One hub joins a hollow motor rotor to the ball screw inside it and turns both in two back-to-back bearings, each 35 x 72 x 17 with an inner ring 48.5 mm across at the front. Take as datum the plane where the screw's 1:10 taper is widest, 21.03 mm: the taper runs rearward with a 4 mm key, whose top is 11.5 mm from the axis; the bearings lie from 5 to 39 mm behind, clamped by a washer whose 34.94 mm boss enters the last 4 mm; in front, a polyurethane bumper 42 mm across and 8 thick needs a floor and room to bulge, and the rotor tube, of steel with a 46 mm bore, ends in a 51.06 mm spigot, 15 mm long, starting 10 mm ahead. A fixed ring of 60 mm bore surrounds the front part. Peak torque is 15.6 N m, thrust 8.5 kN either way, and the bumper may press with 18 kN; 500 a year.

Taper, bearing seat and tube socket set how true the rotor runs. No chuck leaves all three free, so taper and socket are ground from the front in one holding, and the seat then on a mandrel in the finished taper. The blank is turned from heat-treated 42CrMo4 bar and the keyway broached.

- The journal is 35.01 mm. It ends 34.5 mm behind the datum, 0.5 mm short of the washer's boss, so the washer clamps the bearings and not the hub.
- A 45 mm shoulder, 1 mm high, meets only the front inner ring and holds the wider body off the bearing's seal.
- The bore matches the taper, 21 mm at its wide end, so the screw pulls in tight. The keyway reaches 11.8 mm from the axis and leaves 5.5 mm of wall at its corners.
- The front is 58 mm across, 1 mm clear of the fixed ring. Its 48 mm room lets the bumper bulge.
- The socket is 51 mm and 14 deep, 0.06 mm tight on the tube. At about 14 MPa and a friction of 0.12 it holds some 90 N m, against 15.6.

The model, in OpenSCAD:

```openscad
// Rotor hub. z = 0 is the floor that the rear bumper lies on; the rotor tube's socket is above it.

$fn = 96;
eps = 0.01;

STROKE = 304.8;
OVERTRAVEL = 5; // from each end of the stroke to its bumper
BEARING_FIT = 0.01;
EDGE = 0.5; // lead-in chamfer
PILOT_PROUD = 3;
SCRAPER_H = 4;
SEAL_GROOVE = 6.3;
SEAL_WEB = 1.2;
BUSH_SEAT = 20.5;
X_BUSH = PILOT_PROUD - SCRAPER_H - SEAL_WEB - SEAL_GROOVE;
X_STOP = X_BUSH - BUSH_SEAT;
BUMPER_GIVE = 3.6;
X_BUMPER = X_STOP - BUMPER_GIVE;
PAD_T = 8;
NEEDLE_RACE_T = 0.8;
NEEDLE = 2;
STOP_L = PAD_T + 2 * NEEDLE_RACE_T + NEEDLE;
X_COUPLING = X_BUMPER - OVERTRAVEL - STROKE;
NUT_L = 50;
COUPLING_WALL = 4;
X_NUT = X_COUPLING - COUPLING_WALL;
X_HUB = X_NUT - NUT_L - OVERTRAVEL - STOP_L;
HUB_D = 58;
HUB_SKIRT = 14;
HUB_SOCKET = 51;
HUB_WEB = 4;
HUB_ROOM_D = 48; // lets the rear bumper bulge
HUB_ROOM = 10;
HUB_SHOULDER_D = 45;
HUB_SHOULDER = 1;
THRUST_BORE = 35;
THRUST_W = 17;
X_THRUST = X_HUB - HUB_WEB - HUB_SHOULDER;
X_WASHER = X_THRUST - 2 * THRUST_W;
WASHER_BOSS = 4;
HUB_L = X_HUB - X_WASHER - WASHER_BOSS - 0.5; // short of the washer, which so clamps the inner rings
TAPER_D = 21;
TAPER = 1 / 10;
PARALLEL_KEY_B = 4; // width
KEYWAY_R = 11.8;

function point(corner) = [corner[0] / 2, corner[1]];
function toward(from, to, distance) = from + distance * (to - from) / norm(to - from);

// The half section of a round piece about Z, from its corners: [diameter, z] or [diameter, z, chamfer].
module section(corners) {
    n = len(corners);
    polygon([
        for (i = [0 : n - 1])
            let (
                p = point(corners[i]),
                before = point(corners[(i + n - 1) % n]),
                after = point(corners[(i + 1) % n])
            )
            each len(corners[i]) > 2
                ? [toward(p, before, corners[i][2]), toward(p, after, corners[i][2])]
                : [p]
    ]);
}

journal = THRUST_BORE + BEARING_FIT;
step = -HUB_WEB - HUB_SHOULDER;
top = HUB_ROOM + HUB_SKIRT;

difference() {
    rotate_extrude()
        section([
            [TAPER_D, 0, EDGE],
            [HUB_ROOM_D, 0],
            [HUB_ROOM_D, HUB_ROOM],
            [HUB_SOCKET, HUB_ROOM],
            [HUB_SOCKET, top, EDGE],
            [HUB_D, top, EDGE],
            [HUB_D, -HUB_WEB, EDGE],
            [HUB_SHOULDER_D, -HUB_WEB],
            [HUB_SHOULDER_D, step],
            [journal, step],
            [journal, -HUB_L, EDGE],
            [TAPER_D - TAPER * HUB_L, -HUB_L],
        ]);

    // keyway
    translate([0, -PARALLEL_KEY_B / 2, -HUB_L - eps])
        cube([KEYWAY_R, PARALLEL_KEY_B, HUB_L + 2 * eps]);
}
```
